Around the upper edge of a truck's battery bay goes a removable cover strip. Fitters take it off, towards the front, to change the battery. Measure y back from the truck's front face and z from the floor.

- Two side walls, outer faces 944 mm apart, have M6 threads at y = 60 and 370, z = 842.5.
- A flat retaining bar crosses the bay at z = 805 to 865. Its ends stop 1 mm inside the walls' outer faces, and the strip must keep it from sliding out.
- Two set screws ahead of the bar reach forward to y = 7.
- On the left, a battery socket stands behind the bay to y = 452. Shield its side.
- The cover below ends at z = 790. A charging plug begins at z = 896.
- 60 a year.

One U-shaped strip can shut both ends of the bar, close the front and slide off forwards. It is laser-cut from 3.04 mm mild steel and needs just two bends, R4 inside.

It stands from z = 800 to 885. That covers the bar's full height and leaves 10 mm to the cover below and 11 mm to the charging plug.

The front's inner face is at y = 3, so the set screws keep 4 mm of air. The sides run back to y = 455, past the socket.

Its inside matches the walls at 944 mm. I let the bends come out up to 1 mm wide, never narrow, so that it slides on without scraping paint. Four M6 screws in 6.6 mm holes then draw the sides in.

The model, in FreeCAD:

```python
"""Rim band."""

import FreeCAD as App
import Part
from FreeCAD import Vector

T_SHEET = 3.04
R_SHEET = 4
CLEARANCE = {3: 3.4, 4: 4.5, 5: 5.5, 6: 6.6, 8: 9, 10: 11, 12: 13.5, 16: 17.5}
BODY_X, BODY_BACK = 475, 455
RIM_Z = (800, 885)
RIM_SCREWS = [(y, sum(RIM_Z) / 2) for y in (60, 370)]

heights = RIM_Z
screws = RIM_SCREWS


def block(inset, radius):
    """The body's outline moved in by inset, open to the back, with its two front corners rounded."""
    box = Part.makeBox(
        2 * (BODY_X - inset),
        BODY_BACK - inset,
        heights[1] - heights[0],
        Vector(-BODY_X + inset, inset, heights[0]),
    )
    corners = [
        e for e in box.Edges
        if abs(e.CenterOfMass.y - inset) < 1e-6
        and abs(e.CenterOfMass.z - sum(heights) / 2) < 1e-6
    ]
    return box.makeFillet(radius, corners)


wrap = block(0, R_SHEET + T_SHEET).cut(block(T_SHEET, R_SHEET))
for y, z in screws:
    wrap = wrap.cut(Part.makeCylinder(CLEARANCE[6] / 2, 2 * BODY_X, Vector(-BODY_X, y, z), Vector(1, 0, 0)))

result = wrap.removeSplitter()
Part.show(result)
```
